Design the piece that ties the motor of a small pusher aircraft to its foam tail, in which it is trapped and glued between two half shells. The motor's flat mount is screwed on from behind with four M3 screws, 21 mm from the axis at 45°, and passes on 14 N of thrust and 0.29 N m of torque; cooling air and three 3.5 mm leads, 13 mm above the axis, must pass through. A tail cowl is held by one 2.2 mm tapping screw on each side, driven inward 11 mm behind the mount's front face and 3 mm below the axis, where the cowl's pads sit 28 mm out. The tail leaves room for 58 mm of width and 52 of height, the motor beside it runs hot, and 4,000 are made a year.

Heat, screws and a yearly run of thousands point to an injection moulding in glass-filled nylon. The loads are small: 0.29 N m over four screws at 21 mm is 3.5 N each. What matters is spreading them into soft foam, so the piece is a broad disc, 54 mm across, with two flats 46 mm apart that stop it turning.

A web and a rim, both 2.2 mm thick, make a shallow dish that is stiff without thick spots. The middle is open, 44 mm across and 37 mm between flats, for air and leads. Four bosses stand 7 mm high round the opening, with 4 mm holes for heat-set M3 inserts, since the motor must come off again.

Two ears, 4.2 × 7 mm and 22 mm long, reach aft beside the motor. They carry 1.8 mm pilots for the cowl's screws, so the cowl hangs on nylon and not on foam.

CAD program (FreeCAD, mm):

```python
"""Firewall. Its flats key it into the foam.

The origin lies on the motor's axis in the web's front face, 7 mm ahead of the mount's front face; z runs aft and y up.
COWL_SCREW_X and MOTOR_X count aft from a point just ahead of the aircraft's nose, and THRUST_Z is the axis's height above the cowl's screws."""

import math
import FreeCAD as App
import Part
from FreeCAD import Vector

COWL_SCREW_X = 805
THRUST_Z, MOTOR_X = 3, 796
MOUNT_R = 21
MOUNT_THICK = 2
FIREWALL_D, FIREWALL_FLATS, FIREWALL_BORE, FIREWALL_DEEP, FIREWALL_WALL = 54, 46, 44, 7, 2.2
EAR_Y, EAR_WIDE, EAR_LONG, EAR_DRAFT = (24, 28.2), 7, 22, 0.5  # the firewall's two ears for the cowl: inner and outer face
SIDES = (1, -1)
FIREWALL_X = MOTOR_X - MOUNT_THICK - FIREWALL_DEEP
MOUNT_SCREWS = [Vector(x * MOUNT_R * math.sqrt(0.5), y * MOUNT_R * math.sqrt(0.5), 0) for x in SIDES for y in SIDES]
Z = Vector(0, 0, 1)


def ear_hole(side):
    """The pilot for the cowl's screw, in the firewall's coordinates."""
    start = Vector(side * (EAR_Y[0] - 0.5), -THRUST_Z, COWL_SCREW_X - FIREWALL_X)
    return Part.makeCylinder(1.8 / 2, 40, start, Vector(side, 0, 0))


def flatted_circle(r, h, z):
    """A circle of radius r with flats at y = h and y = -h."""
    a = math.degrees(math.asin(h / r))
    x = math.sqrt(r**2 - h**2)
    centre = Vector(0, 0, z)
    return Part.Wire([
        Part.makeCircle(r, centre, Z, -a, a),
        Part.makeLine(Vector(x, h, z), Vector(-x, h, z)),
        Part.makeCircle(r, centre, Z, 180 - a, 180 + a),
        Part.makeLine(Vector(-x, -h, z), Vector(x, -h, z)),
    ])


def rounded_rectangle(centre, wide, high, r):
    x, y = wide / 2, high / 2
    return Part.Wire([
        Part.makeLine(centre + Vector(x, -y + r, 0), centre + Vector(x, y - r, 0)),
        Part.makeCircle(r, centre + Vector(x - r, y - r, 0), Z, 0, 90),
        Part.makeLine(centre + Vector(x - r, y, 0), centre + Vector(-x + r, y, 0)),
        Part.makeCircle(r, centre + Vector(-x + r, y - r, 0), Z, 90, 180),
        Part.makeLine(centre + Vector(-x, y - r, 0), centre + Vector(-x, -y + r, 0)),
        Part.makeCircle(r, centre + Vector(-x + r, -y + r, 0), Z, 180, 270),
        Part.makeLine(centre + Vector(-x + r, -y, 0), centre + Vector(x - r, -y, 0)),
        Part.makeCircle(r, centre + Vector(x - r, -y + r, 0), Z, 270, 360),
    ])


def ear(side):
    inset = EAR_LONG * math.tan(math.radians(EAR_DRAFT))
    thick = EAR_Y[1] - EAR_Y[0]
    centre = Vector(side * sum(EAR_Y) / 2, -THRUST_Z, 0)
    return Part.makeLoft([
        rounded_rectangle(centre, thick, EAR_WIDE, 1),
        rounded_rectangle(centre + Vector(0, 0, EAR_LONG), thick - 2 * inset, EAR_WIDE - 2 * inset, 1 - inset),
    ], True, True)


rim = FIREWALL_DEEP - 0.5
inset = rim * math.tan(math.radians(1))
x, y = FIREWALL_D / 2 + 0.5, FIREWALL_FLATS / 2
flats = Part.Face(Part.makePolygon([
    Vector(-x, -y, 0),
    Vector(-x, y, 0),
    Vector(-x, y - inset, rim),
    Vector(-x, -y + inset, rim),
    Vector(-x, -y, 0),
])).extrude(Vector(2 * x, 0, 0))
firewall = Part.makeCone(FIREWALL_D / 2, FIREWALL_D / 2 - inset, rim).common(flats)

flare = FIREWALL_DEEP * math.tan(math.radians(1))
r, h = FIREWALL_D / 2 - FIREWALL_WALL, FIREWALL_FLATS / 2 - FIREWALL_WALL
pocket = Part.makeLoft([
    flatted_circle(r, h, FIREWALL_WALL),
    flatted_circle(r + flare, h + flare, FIREWALL_WALL + FIREWALL_DEEP),
], True, True)
firewall = firewall.cut(pocket)
floor_edges = [
    e for e in firewall.Edges
    if all(abs(v.Z - FIREWALL_WALL) < 1e-4 for v in e.Vertexes)
]
firewall = firewall.makeFillet(0.8, floor_edges)

# for the air and the motor's leads
window = Part.Face(flatted_circle(FIREWALL_BORE / 2, (FIREWALL_FLATS - 9) / 2, 0)).extrude(Vector(0, 0, FIREWALL_DEEP))
window = window.cut([Part.makeCylinder(5.5, FIREWALL_DEEP, p) for p in MOUNT_SCREWS])
firewall = firewall.cut(window)

firewall = firewall.fuse([ear(side) for side in SIDES]).removeSplitter()
firewall = firewall.cut([ear_hole(side) for side in SIDES])

firewall = firewall.fuse([Part.makeCone(4.4, 4.2, FIREWALL_DEEP, p) for p in MOUNT_SCREWS]).removeSplitter()
firewall = firewall.cut([Part.makeCylinder(2, FIREWALL_DEEP + 2, p - Z) for p in MOUNT_SCREWS])  # for M3 heat-set inserts

result = firewall
Part.show(result)
```
